Behind the crew of a flight simulator, the cabin ends in a painted plywood arch 18 mm thick, and the back of its crown needs protection from knocks while people work there. Measured up from the arch's foot on the centre line, the flat wood runs from 448 to 540 mm, and within 70 mm to each side it still runs from 454 to 538; there are pilot holes for 4 mm wood screws at 474 mm, 45 to each side. It bears no load beyond an elbow or a tool, and three are needed a year.

This is a scuff plate, so thin sheet is enough: 3 mm 5052-H32, laser-cut, drilled in a jig and painted black. It covers the wood from 462 to 534 mm, which leaves a margin of at least 4 mm to the arch's edges all round, so the plate never overhangs the curve.

It is 110 mm wide at the foot and 140 at the top, with corners rounded to 4 mm. Two 4.5 mm holes are countersunk to 8.2 mm, so the screw heads lie flush and catch no sleeve. The sink is 1.85 mm deep and leaves more than a millimetre of straight hole under it. A 16 mm screw then has 13 mm in the plywood and doesn't come through the other side.

The part in FreeCAD (millimetres):

```python
"""Crown cover. On the back of the arch; its origin is the middle of its foot."""

import FreeCAD as App
import Part
from FreeCAD import Vector

Z = Vector(0, 0, 1)
SIDES = (-1, 1)
CLEAR = {3: 3.4, 4: 4.5, 5: 5.5, 6: 6.6, 8: 9, 10: 11, 16: 17.5}
CROWN_COVER = [(55, 462), (70, 534)]  # half width and height over the arch's foot, at the cover's foot and its top
CROWN_COVER_THICK = 3
CROWN_SCREWS = [(s * 45, 474) for s in SIDES]


def outline(points):
    corners = [Vector(x, y, 0) for x, y in points]
    return Part.Face(Part.makePolygon(corners + corners[:1]))


def drilled(shape, points, way, d, depth, countersink):
    """Holes that enter at the points and run along way."""
    sink = (countersink - d) / 2
    for p in points:
        mouth = Part.makeCone(countersink / 2, d / 2, sink, p, way)
        hole = Part.makeCylinder(d / 2, depth - sink, p + way * sink, way)
        shape = shape.cut(mouth.fuse(hole))
    return shape


foot = CROWN_COVER[0][1]
side = [(x, z - foot) for x, z in CROWN_COVER]
cover = outline([*side, *[(-x, y) for x, y in side[::-1]]]).extrude(Z * CROWN_COVER_THICK)
upright = [e for e in cover.Edges if e.BoundBox.ZLength > CROWN_COVER_THICK / 2]
cover = cover.makeFillet(4, upright)
screws = [Vector(x, z - foot, CROWN_COVER_THICK) for x, z in CROWN_SCREWS]
cover = drilled(cover, screws, Z * -1, CLEAR[4], CROWN_COVER_THICK, countersink=8.2)

result = cover
Part.show(result)
```
